Two 40 mm fans draw cooling air up through a drone's 1.2 mm belly plate, and fingers must not reach their blades. The fans sit above the plate side by side, 42 mm between centres, over 37.4 mm openings. Measured from the midpoint between them, screws of 4.2 mm can enter the fans' frames at (±37, ±16). The guard goes under the plate, outdoors, more than 300 mm above the ground, and should choke the air as little as it can. The aircraft is built 50 times a year.

One guard for both fans needs only four screws, and the same screws hold the fans.

It is a plate 86 × 44 mm and 5 mm high, sintered in PA12, since 50 a year don't justify a mould. Its two 37.4 mm bores match the openings, so the frame itself takes no air.

The grille fills only the lowest 2 mm. That keeps it 3 mm below the belly plate, away from the blades. Each grille has a 12 mm disc in the middle, where the fan's hub blocks the air anyway, one ring and two crossed bars 2 mm wide. The gaps are 5.5 mm inside the ring and 5.2 mm outside it, too narrow for a finger.

The model, in build123d:

```python
"""Fan guard. z runs down from the belly plate."""

from build123d import *

FAN_AT = (21, 142)
FAN_S = 40
FAN_P = 32
FAN_BORE = 37.4
GUARD_H = 5
DOWN = (Align.CENTER, Align.CENTER, Align.MAX)
SIDES = (1, -1)


def sink(d, depth, places):
    """Holes that run from each place toward -z, so up toward the belly plate."""
    with Locations(*places):
        Cylinder(d / 2, depth, align=DOWN, mode=Mode.SUBTRACT)


def at_z(points, z):
    return [Pos(x, y, z) for x, y in points]


FANS = [(s * FAN_AT[0], FAN_AT[1]) for s in SIDES]
FAN_SCREWS = [(s * (FAN_AT[0] + FAN_P / 2), FAN_AT[1] + t * FAN_P / 2) for s in SIDES for t in SIDES]

with BuildPart() as guard:
    with BuildSketch():
        RectangleRounded(2 * FAN_AT[0] + FAN_S + 4, FAN_S + 4, 5)
    extrude(amount=GUARD_H)
    fans = [(x, 0) for x, y in FANS]
    sink(FAN_BORE, GUARD_H, at_z(fans, GUARD_H))
    with BuildSketch(Plane.XY.offset(GUARD_H - 2)):
        with Locations(*fans):
            Circle(13.5)
            Circle(11.5, mode=Mode.SUBTRACT)
            Circle(6)
            Rectangle(FAN_BORE + 1, 2, rotation=45)
            Rectangle(FAN_BORE + 1, 2, rotation=-45)
    extrude(amount=2)
    screws = at_z([(x, y - FAN_AT[1]) for x, y in FAN_SCREWS], GUARD_H)
    sink(4.5, GUARD_H, screws)

result = guard.part
```
